Every motor pod on a drone carries a lamp board of 38 x 14 mm, with three small white lamps in a row that use 0.3 W, and it needs a clear cover that spreads their light and stands up to rain and twigs. A dark frame 5 mm high holds the cover against the board: its window is 26.4 x 14.4 mm, and the recess behind it 38.4 x 14.4 mm and 2 mm deep. Screws of 2.2 mm pass through frame, cover and board 15.5 mm to each side of the centre; 240 covers are needed a year.

The light has to be seen, not focused, so a printed cover will do. Clear PETG printed solid comes out slightly milky, which helps to spread the light, and it is tough enough for twigs. At 0.3 W the lamps barely warm it.

Two ears, 2 mm thick, fill the frame's recess, so the frame clamps the cover. Each has a 2.4 mm hole for the screw. The middle, 26 x 14 mm at its foot, rises 6 mm through the window and stands 1 mm proud of the frame. Its sides taper by 5° and its top edge is rounded by 1 mm, so twigs slide off.

Behind it a hollow of 22.5 x 10.5 x 4.5 mm clears the lamps and leaves a 1.5 mm front. Two shallow grooves across the front divide it into three cells. It prints on its ears.

The model, in CadQuery:

```python
"""Pod lens."""

import cadquery as cq

LAMP_BOARD = (38, 14)
LAMP_SCREW = 15.5
LENS_H = 6
LENS_EAR = 2
LENS_W = 26
LAMP_HOLES = [(x, 0) for x in (-LAMP_SCREW, LAMP_SCREW)]


def rounded(length, width, r):
    """A rectangle with rounded corners."""
    return cq.Sketch().rect(length, width).vertices().fillet(r)


ears = (
    cq.Workplane("XY")
    .placeSketch(rounded(LAMP_BOARD[0], LAMP_BOARD[1], 2))
    .extrude(LENS_EAR)
)
dome = (
    cq.Workplane("XY")
    .placeSketch(rounded(LENS_W, LAMP_BOARD[1], 2))
    .extrude(LENS_H, taper=5)
)
cavity = cq.Workplane("XY").box(
    LENS_W - 3.5, LAMP_BOARD[1] - 3.5, LENS_H - 1.5, centered=(True, True, False)
)

lens = (
    ears.union(dome)
    .faces(">Z")
    .edges()
    .fillet(1)
    .cut(cavity)
    .copyWorkplane(cq.Workplane("XY", origin=(0, 0, LENS_H)))
    .pushPoints([(-4.2, 0), (4.2, 0)])
    .rect(0.8, LAMP_BOARD[1])
    .cutBlind(-0.4)  # three cells
    .copyWorkplane(cq.Workplane("XY", origin=(0, 0, LENS_EAR)))
    .pushPoints(LAMP_HOLES)
    .hole(2.4, LENS_EAR)
)

result = lens
```
